When a server ships without its full-height expansion card, something must close the card's opening, let warm air out and keep radio noise in. It takes the place of a standard PCI Express bracket, 120 mm long and 18.42 mm wide with a narrowed tip, so that the customer can swap one for the other. The cage gives it two faces at right angles: one for the bracket's bent tab, one for its long panel. The tab is held by an M3 screw, 6 mm outside the panel's face. The cage wall is 0.8 mm thick, with a window 87.5 x 12 mm centred 49.9 mm from the tab's face. A 5 mm ball must not pass. 100,000 are needed per year.

The outline is the standard bracket's, so only the panel is open to choice. I stamp it in a progressive die from 0.8 mm galvanised steel, which shields radio noise and needs no paint. One bend makes the tab, which has a 3.6 mm hole for the screw. The tip narrows to 10.2 mm.

The middle of the panel is raised by 0.8 mm, the thickness of the cage wall. It fills the window flush with the outside, stiffens the long strip and locates it, with 0.2 mm to spare at each end.

Thirteen hexagon holes in one row let the air out. At 4.4 mm across the flats they stop a 5 mm ball, and together they open about 220 mm². The pitch of 6.35 mm leaves 1.27 mm of steel between corners, more than one sheet thickness, so the punches have enough metal between them.

The model, in FreeCAD:

```python
"""Full blank. Full-height PCIe bracket, 18.42 wide, drawn where it sits in the server.

The tab's face on the cage is at x = -131.8, the panel's at y = 3.8, and the
middle of the width at z = 31.2. The outside of the server is toward -y.
"""

from math import cos, pi, sin, sqrt
import FreeCAD as App
import Part
from FreeCAD import Vector

THIN = 0.8
SIDES = (-1, 1)
SLOT_Z = 31.2

t = THIN
x, y, length, first, count = -131.8, 3.8, 120, -120, 13
tip = x + length - t


def prism(points, direction):
    return Part.Face(Part.makePolygon(points + points[:1])).extrude(direction)


# Bent sheet; every inside radius is one thickness.
outline = [(x - t, y - 10.6), (x, y - 10.6), (x, y), (tip, y), (tip, y + t), (x - t, y + t)]
blank = prism([Vector(px, py, SLOT_Z - 9.21) for px, py in outline], Vector(0, 0, 2 * 9.21))
for radius, bend in ((t, Vector(x, y, SLOT_Z)), (2 * t, Vector(x - t, y + t, SLOT_Z))):
    edges = [e for e in blank.Edges if e.CenterOfMass.distanceToPoint(bend) < 0.01]
    blank = blank.makeFillet(radius, edges)

for s in SIDES:
    corner = prism(
        [
            Vector(tip + px, y, SLOT_Z + s * pz)
            for px, pz in [(0, 5.1), (-7.3, 5.1), (-11.4, 9.21), (0, 9.21)]
        ],
        Vector(0, t, 0),
    )
    blank = blank.cut(corner)

# Middle and length of the raised panel of a slot blank.
pad_x, pad_length = first + 6.35 * (count - 1) / 2, 6.35 * count + 3
foot_length, foot_width = pad_length + 2 * t, 9.6 + 2 * t
# The panel's root reaches half a thickness behind its sloped rim.
depth = 1.5 * t
panel = Part.makeBox(
    foot_length, depth, foot_width,
    Vector(pad_x - foot_length / 2, y - t, SLOT_Z - foot_width / 2),
)
panel = panel.makeFillet(1.5 + t, [e for e in panel.Edges if abs(e.Length - depth) < 1e-6])
panel = panel.makeChamfer(t, [e for e in panel.Edges if e.CenterOfMass.y < y - 0.9 * t])
blank = blank.fuse(panel).removeSplitter()
blank = blank.cut(panel.translated(Vector(0, t, 0)))

hex_radius = 4.4 / sqrt(3)
hexagon = prism(
    [
        Vector(first + hex_radius * cos(i * pi / 3), y, SLOT_Z + hex_radius * sin(i * pi / 3))
        for i in range(6)
    ],
    Vector(0, -t, 0),
)
hexagons = [hexagon.translated(Vector(6.35 * k, 0, 0)) for k in range(count)]
screw_hole = Part.makeCylinder(3.6 / 2, t, Vector(x, y - 6, SLOT_Z), Vector(-1, 0, 0))

result = blank.cut(hexagons + [screw_hole]).removeSplitter()
Part.show(result)
```
